A robot's drive wheel swings on an arm in a chassis well; this part closes the well from above. 50,000 a year.

Datum: the arm's pivot axis in the tyre's middle plane; x outboard, y rearward, z up, in mm.

1. Joint with the chassis: z = 0. Well: x −10.4 to 28, y −17.4 to 88.9; behind y = 72.1 only to x = 12.9. Its front outboard corner is cut off by 6.5 at 45°.
2. Complete the pivot's bearings: 31.2 journal at x −11.4, 8 at x 29.
3. Clear the tyre, 70 × 17. Its axle, 52.85 from the pivot, swings from z −25 to −4.
4. Stop the arm at both ends; the upper stop takes 14 N, 40 N in knocks. The arm's case, x 9.5 to 24.5, has a radius of 18 round the axle; its sleeve round the pivot is 32.8 across.
5. Anchor a 7.5 tension spring, 54 long with the wheel down, to the arm's horn: radius 26, x 22, upright at mid-swing, 7 wide and 3 thick.
6. Carry a 12.8 × 5.8 microswitch for the arm's finger, x 6.5 to 11.3, which is 3 thick and reaches to radius 25 in line with the horn.
7. Chassis screw bosses: (1, 94.1), (−15.7, 22.1), (12, −23.1); 5.4 across, up to z 0.8, for 2.6 screws.
8. Ceiling: z 35.3.

Only the tyre needs the full height. An arch rises over it with about 2 mm of air, and a flat roof 19 mm above the joint covers the rest.

The piece is moulded in ABS with walls of about 2 mm. The joint runs through the pivot axis, so both bearings are half bores that the two mould halves form without a slide.

A rib under the roof meets the arm directly over the axle, so the pivots mainly keep the arm from tilting. Horn and finger reach up through slots in the roof, and the rear end of the horn's slot stops the hanging wheel.

Spring and switch sit on top of the roof, away from the tyre's dirt. The spring hooks round a post and lies in a trough between two ribs. The switch has a peg and a screw boss. Three flat feet reach out to the chassis bosses.

The model, in build123d:

```python
"""Left wheel housing, upside down in the robot's coordinates: x points outboard, y forward, z down.

The brief's datum lies at (110, 58.06, 41) here; its y and z run the other way.
"""

import functools
import math
from build123d import *

HALF_W, HALF_L = 165, 164
WALL = 2
DRAFT = 0.7
RIB_T = 1.2
CASE_SCREW = (2.9, 13)
MODULE_SCREW = (2.6, 8)
SWITCH_SCREW = (2, 10)
TYRE_D = 70
AXLE_Y, AXLE_Z, TRAVEL = 11.5, 66, 21
PIVOT_Z = 41
ARM_X, CASE_W, CASE_WALL = 119.5, 15, 1.8
SLOT_IN = 99.6
SLOT_OUT = 122.9
SLOT_REAR = -30.8
ARM_SLOT_OUT = 138
ARM_SLOT_REAR = -14
WELL_FRONT = 75.5
JOURNAL_D = 31.2
STUB_D = 8
HORN_R, HORN_W, HORN_T = 26, 7, 3
HOOD_Z, HOOD_SCREWS = 22, [(111, -36), (94.3, 36), (122, 81.2)]
ANCHOR_Y = -8
ANCHOR_D = 5.4
FINGER_T = 3
FINGER_END = -3
LIFT_SWITCH_X, LIFT_PRESSED = 113.6, 17  # it changes over 3 mm before the wheel hangs free
WHEEL_TRAIN = [(0.5, 12, 48), (0.6, 12, 50), (0.7, 12, 43)]
SWITCH_HINGE = (-5.4, 5.3)
SWITCH_LIFT = 20
SWITCH_HOLES = 3.25
SWITCH_LEVER = 10.8


def centre_distance(stage):
    return stage[0] * (stage[1] + stage[2]) / 2


def shafts(train):
    """Distance of each shaft of a straight train from the motor's."""
    return [sum(map(centre_distance, train[:k])) for k in range(len(train) + 1)]


def polar(r, degrees, at=(0, 0)):
    return at[0] + r * math.cos(math.radians(degrees)), at[1] + r * math.sin(math.radians(degrees))


ARM_SHAFTS = shafts(WHEEL_TRAIN)
ARM_L = ARM_SHAFTS[-1]
ARM_ANGLE = math.degrees(math.asin((AXLE_Z - PIVOT_Z) / ARM_L))
SWING = ARM_ANGLE - math.degrees(math.asin((AXLE_Z - TRAVEL - PIVOT_Z) / ARM_L))
PIVOT_Y = AXLE_Y + ARM_L * math.cos(math.radians(ARM_ANGLE))
RETRACTED_Y = PIVOT_Y - ARM_L * math.cos(math.radians(ARM_ANGLE - SWING))
HORN_X = ARM_X + CASE_W - 1 - HORN_T / 2
HORN_Y, HORN_Z = polar(HORN_R, -90 - SWING / 2, (PIVOT_Y, PIVOT_Z))
FINGER_Y = PIVOT_Y - (PIVOT_Z - HOOD_Z + 4.5) * math.tan(math.radians(SWING / 2)) - FINGER_T / 2 - 0.1  # its rear face, with the wheel hanging
LIFT_SWITCH = (LIFT_SWITCH_X, FINGER_Y - SWITCH_HINGE[1] - SWITCH_LEVER * math.sin(math.radians(SWITCH_LIFT - LIFT_PRESSED)) - 0.15)
WHEEL_WELL = [(SLOT_IN, SLOT_REAR), (SLOT_OUT, SLOT_REAR), (SLOT_OUT, ARM_SLOT_REAR), (ARM_SLOT_OUT, ARM_SLOT_REAR),
              (ARM_SLOT_OUT, WELL_FRONT - 6.5), (ARM_SLOT_OUT - 6.5, WELL_FRONT), (SLOT_IN, WELL_FRONT)]
HOOD_TIES = [(HOOD_SCREWS[0][0], SLOT_REAR - 1), (SLOT_IN - 1, HOOD_SCREWS[1][1]), (HOOD_SCREWS[2][0], WELL_FRONT + 1)]  # where each boss is tied to the well
SLOPE = math.tan(math.radians(DRAFT))


def shape(*corners):
    """A polygon; a corner (x, y, r) is rounded."""
    with BuildSketch() as sketch:
        with BuildLine():
            Polyline(*[c[:2] for c in corners], close=True)
        make_face()
        for x, y, r in (c for c in corners if len(c) > 2 and c[2]):
            fillet(sketch.vertices().sort_by_distance((x, y, 0))[0], r)
    return sketch.face()


def rect(x0, x1, y0, y1, r=0, grow=0):
    x0, x1, y0, y1 = min(x0, x1) - grow, max(x0, x1) + grow, min(y0, y1) - grow, max(y0, y1) + grow
    return shape((x0, y0, r), (x1, y0, r), (x1, y1, r), (x0, y1, r))


def grown(face, by):
    return Face(face.outer_wire().offset_2d(by))


def hull(*circles, grow=0):
    """The outline that is stretched anticlockwise round circles (x, y, r)."""
    circles = [(x, y, r + grow) for x, y, r in circles]
    pairs = list(zip(circles, circles[1:] + circles[:1]))
    ways = [math.degrees(math.atan2(b[1] - a[1], b[0] - a[0]) - math.acos((a[2] - b[2]) / math.dist(a[:2], b[:2]))) for a, b in pairs]
    with BuildSketch() as sketch:
        with BuildLine():
            for (a, b), way, before in zip(pairs, ways, ways[-1:] + ways):
                ThreePointArc(polar(a[2], before, a), polar(a[2], before + (way - before) % 360 / 2, a), polar(a[2], way, a))
                Line(polar(a[2], way, a), polar(b[2], way, b))
        make_face()
    return sketch.face()


def prism(face, z0, z1, draft=DRAFT):
    """The sketch stands at z0 and narrows toward z1 by the draft; a negative draft widens it."""
    way = 1 if z1 > z0 else -1
    solid = Solid.extrude(Pos(0, 0, z0) * face, (0, 0, z1 - z0))
    sides = [f for f in solid.faces() if abs(f.normal_at().Z) < 0.01]
    return solid.draft(sides, Plane((0, 0, z0), z_dir=(0, 0, way)), draft) if draft else solid


def block(x0, x1, y0, y1, z0, z1, draft=0):
    return prism(rect(x0, x1, y0, y1), z0, z1, draft)


def along_x(face, x0, x1, draft=0):
    """A sketch in y and z, drawn along x."""
    return Plane.YZ.location * prism(face, x0, x1, draft)


def turned(*points, at=(0, 0)):
    """A profile of (radius, z) revolved about z."""
    return Pos(*at) * Solid.revolve(Plane.XZ.location * shape(*points), 360, Axis.Z)


def post(x, y, z0, z1, d, draft=0):
    """A round that is d across at z0 and narrows toward z1 by the draft."""
    base, height = Plane((x, y, z0), z_dir=(0, 0, z1 - z0)), abs(z1 - z0)
    return Solid.make_cone(d / 2, d / 2 - height * math.tan(math.radians(draft)), height, base) if draft else Solid.make_cylinder(d / 2, height, base)


def rod_x(y, z, x0, x1, d, draft=0):
    return Plane.YZ.location * post(y, z, x0, x1, d, draft)


def boss(x, y, tip, root, screw):
    return post(x, y, tip, root, 2 * screw[0] + 0.2, -DRAFT)


def hole(x, y, mouth, end, d, lead=0.3, draft=0):
    """A cored hole, d across at its end, with a lead-in at its mouth."""
    way, r = math.copysign(lead, end - mouth), d / 2 + abs(end - mouth) * math.tan(math.radians(draft))
    return turned((0, mouth), (r + lead, mouth), (r, mouth + way), (d / 2, end), (0, end), at=(x, y))


def pilot(x, y, mouth, end, screw):
    return hole(x, y, mouth, end, 0.8 * screw[0] - 2 * SLOPE * abs(end - mouth), draft=DRAFT)


def clearance(x, y, z0, z1, screw):
    return post(x, y, z0, z1, screw[0] + 0.4)


def peg(x, y, root, tip, d, lead=0.3):
    way = math.copysign(lead, tip - root)
    return turned((0, root), (d / 2, root), (d / 2, tip - way), (d / 2 - lead, tip), (0, tip), at=(x, y))


def rib(a, b, tip, root, t=RIB_T):
    """A rib from a to b that is t thick at its tip."""
    place = Location((*a, 0), (0, 0, math.degrees(math.atan2(b[1] - a[1], b[0] - a[0]))))
    return place * block(0, math.dist(a, b), -t / 2, t / 2, tip, root, -DRAFT * (abs(tip - root) > 3))


def put(*solids):
    add([s for item in solids for s in item.solids()])


def cut(*solids):
    add([s for item in solids for s in item.solids()], mode=Mode.SUBTRACT)


def pivot_bores():
    return rod_x(PIVOT_Y, PIVOT_Z, SLOT_IN - 4, SLOT_IN + 2, JOURNAL_D + 0.4), rod_x(PIVOT_Y, PIVOT_Z, ARM_SLOT_OUT - 2, ARM_SLOT_OUT + 4, STUB_D + 0.3)


ARM_ROOM = [(0, 11.3), (ARM_SHAFTS[2], 16.1), (ARM_L, 16.2)]


def swing_slot(width, x0, x1, rear_play):
    """A slot in the wheel housing for the horn, which its rear end stops, or for the finger."""
    reach, play = HORN_R + HORN_W, {-1: rear_play, 1: 0.4}
    edge = lambda s, r: polar(width / 2 + play[s], -90 + s * (SWING / 2 + 90), polar(r, -90 + s * SWING / 2, (PIVOT_Y, PIVOT_Z)))
    return along_x(shape(edge(1, 12), edge(1, reach), edge(-1, reach), edge(-1, 12)), x0 - 0.7, x1 + 0.7)


def hood_body(depth=0.0):
    """The wheel housing: a low box over the arm and an arch over the tyre."""
    outline = grown(shape(*WHEEL_WELL), WALL - depth) if depth < WALL else shape(*WHEEL_WELL)
    arch = rod_x(RETRACTED_Y + 0.6, AXLE_Z - TRAVEL, SLOT_IN - 4, ARM_SLOT_OUT, TYRE_D + 7.6 - 1.8 * depth)
    over_tyre = block(SLOT_IN - 5, ARM_X + 2.6 - depth, SLOT_REAR - 6, WELL_FRONT, PIVOT_Z, 0, DRAFT)
    roof = block(0, HALF_W, -HALF_L, HALF_L, PIVOT_Z + 1, HOOD_Z + 0.9 * depth).fuse(arch.intersect(over_tyre).solids()[0])
    return prism(outline, PIVOT_Z, 0).intersect(roof).solids()[0]


@functools.cache
def make_left_wheel_housing():
    x, y = LIFT_SWITCH
    with BuildPart() as hood:
        put(hood_body(), *[prism(hull((*a, 4), (*b, 4.5)), PIVOT_Z, PIVOT_Z - 2.6, 0) for a, b in zip(HOOD_SCREWS, HOOD_TIES)])
        put(post(HORN_X, ANCHOR_Y, HORN_Z - 1.2, HOOD_Z + 1, ANCHOR_D, -DRAFT), peg(x + SWITCH_HOLES, y, HOOD_Z + 1, HOOD_Z - 4, 2.1),
            rib((ARM_X + 1.5, ANCHOR_Y), (ARM_SLOT_OUT + 1, ANCHOR_Y), HORN_Z + 1.2, HOOD_Z + 1, 1.8),
            *[rib((HORN_X + s * 5.2, ARM_SLOT_REAR - 1), (HORN_X + s * 5.2, PIVOT_Y), HORN_Z + 1.2, HOOD_Z + 1, 1.4) for s in (1, -1)],  # a trough for the spring
            rib((HORN_X - 5.2, HORN_Y - 3.5), (HORN_X + 5.2, HORN_Y - 3.5), HOOD_Z - 2, HOOD_Z + 1, 4.4))
        cut(hood_body(WALL))
        rest = AXLE_Z - TRAVEL - ARM_ROOM[-1][1] - CASE_WALL - 0.25  # the robot's weight rests on the arm here, over the axle
        put(boss(x - SWITCH_HOLES, y, HOOD_Z + 4.5, HOOD_Z + 1, SWITCH_SCREW), rib((ARM_X + 1.5, RETRACTED_Y), (ARM_SLOT_OUT + 1, RETRACTED_Y), rest, HOOD_Z + 1, 2))
        cut(*pivot_bores(), swing_slot(HORN_W, HORN_X - HORN_T / 2, HORN_X + HORN_T / 2, 0.02), swing_slot(FINGER_T, ARM_X + FINGER_END, ARM_X + CASE_WALL, 0.4),
            pilot(x - SWITCH_HOLES, y, HOOD_Z, HOOD_Z + 4.6, SWITCH_SCREW), pilot(HORN_X, ANCHOR_Y, HORN_Z - 1.2, HOOD_Z + 0.4, CASE_SCREW),
            *[s for x, y in HOOD_SCREWS for s in (clearance(x, y, PIVOT_Z - 3, PIVOT_Z, MODULE_SCREW), post(x, y, PIVOT_Z - 0.8, PIVOT_Z, 5.7))])
    return hood.part


result = make_left_wheel_housing()
```
